A toy bird needs an upright surface that carries the rudder, joins the tailplane to the spine and supports the wings' centre line.

Datum: wing axis at the front spars; y aft, z up, in mm.

- Spine: rod with its top at z -13.9, ending at y 130.
- Gear frame: ends at y 12.5 above z -12.
- Body: two foam halves, glued to both sides of the keel as far back as y 98.
- Two wing saddles, 3 long, centred on y 18 and 89, seated at z -3.5. Their slots are 2.05 wide.
- Tailplane: 1.5 thick; its upper face passes y 115, z -4.8 and rises 13° aft. It starts 15.5 ahead of that point and has a slot 2.1 wide from 9 ahead to 28 behind. From 35 behind it is notched, 2.2 wide and widening aft, to clear this part and the rudder.
- Rudder: 2 thick, hinged on its right face at y 169, from z 0 to 22, swinging 25° each way. The left swing stops on this part.
- Coil: 7.4 round, 5 long, lying along y, centred on y 169, z 5.5.
- As light as possible; 200,000 a year.

One piece of polystyrene foam sheet does all three jobs, and a rule die cuts it in one stroke. The saddles and the slot call for 2 mm.

The front is a low keel, from z -7 to -1.2, starting 0.1 mm behind the frame. Two notches 3.2 mm long seat the saddles. Between y 78 and 88 the keel deepens until it stands on the spine, where it is glued.

At the tail a tab 36.8 mm long drops through the tailplane's slot and reaches the spine. A gap ahead of it takes the tailplane's front strip, so the two sheets lock at the right angle.

The rear edge stands 2 × tan 12.5° = 0.44 mm ahead of the hinge line. With the same on the rudder, the gap closes on the left face at exactly 25°, which is the stop. A notch in this edge, 7.4 mm high, holds the front half of the coil without a bracket.

The model, in build123d:

```python
"""Fin, drawn flat from the wing axis at the front spars: x here is aft (the brief's y), y is up (its z), and z runs to the bird's left."""

from math import cos, radians, sin, tan
from build123d import *

PLAY = 0.1  # clearance at each end of the saddles, the tab and the tailplane's front strip
ANCHOR_Y = (18, 89)
ANCHOR_L = 3
ANCHOR_SEAT = -3.5
TAIL_T, TAIL_ANGLE, TAIL_DATUM = 1.5, 13, (115, -4.8)
TAIL_NOSE = (5, -15.5)  # across, along the slope
TAIL_NOTCH_V = 35
TAIL_SLOT_V = (-9, 28)
FIN_T, FIN_NOSE_Y, KEEL_TOP, KEEL_FOOT = 2, 12.6, -1.2, -7
FIN_EDGE = [(96, KEEL_TOP), (120, 3), (139, 8), (155, 14.3)]
FIN_TOP, FIN_FOOT_L = 21, 5.6
KEEL_DROP_Y = (78, 88)
HINGE_Y, HINGE_FOOT, RUDDER_THROW = 169, 0, 25
HINGE_GAP = FIN_T * tan(radians(RUDDER_THROW / 2))  # to each side of the hinge line: the gap shuts at full left rudder
SPINE_D, SPINE_Y = 1.2, (16, 130)
CRANK_Z = -14.5
COIL_Z = 5.5  # it sits in a notch of the fin
COIL_OD = 7.4
COIL_Y = (-2.5, 2.5)
TAIL_PLANE = Plane((0, *TAIL_DATUM), x_dir=(1, 0, 0), z_dir=(0, -sin(radians(TAIL_ANGLE)), cos(radians(TAIL_ANGLE))))


def on_tail(v, above=0):
    """The brief's y and z of a place v along the tailplane's upper face."""
    p = TAIL_PLANE.from_local_coords((0, v, above))
    return p.Y, p.Z


def fin_outline():
    """The fin, with the keel that runs forward under the wings and the tab that passes through the tailplane."""
    spine_top, edge = CRANK_Z + SPINE_D / 2, HINGE_Y - HINGE_GAP

    def down_to_spine(v):
        y, z = on_tail(v)
        return y + (z - spine_top) * tan(radians(TAIL_ANGLE)), spine_top

    nose, tab_front, tab_rear = TAIL_NOSE[1] - PLAY, TAIL_SLOT_V[0] + PLAY, TAIL_SLOT_V[1] - PLAY
    with BuildSketch() as outline:
        with BuildLine():
            Spline(*FIN_EDGE, (edge, FIN_TOP))
            Polyline(
                (edge, FIN_TOP), (edge, HINGE_FOOT), (HINGE_Y - FIN_FOOT_L, HINGE_FOOT), on_tail(TAIL_NOTCH_V + 1), on_tail(tab_rear), on_tail(tab_rear, -TAIL_T - 1),
                (SPINE_Y[1], spine_top), down_to_spine(tab_front), on_tail(tab_front), on_tail(nose), down_to_spine(nose),
                (KEEL_DROP_Y[1], spine_top), (KEEL_DROP_Y[0], KEEL_FOOT), (FIN_NOSE_Y, KEEL_FOOT), (FIN_NOSE_Y, KEEL_TOP), FIN_EDGE[0],
            )
        make_face()
        with Locations(*[(y, ANCHOR_SEAT) for y in ANCHOR_Y]):
            Rectangle(ANCHOR_L + 2 * PLAY, -ANCHOR_SEAT, align=(Align.CENTER, Align.MIN), mode=Mode.SUBTRACT)
        with Locations((HINGE_Y + COIL_Y[0], COIL_Z)):
            Rectangle(-COIL_Y[0], COIL_OD, align=(Align.MIN, Align.CENTER), mode=Mode.SUBTRACT)
    return outline.sketch


with BuildPart() as fin:
    extrude(fin_outline(), amount=FIN_T / 2, both=True)

result = fin.part
```
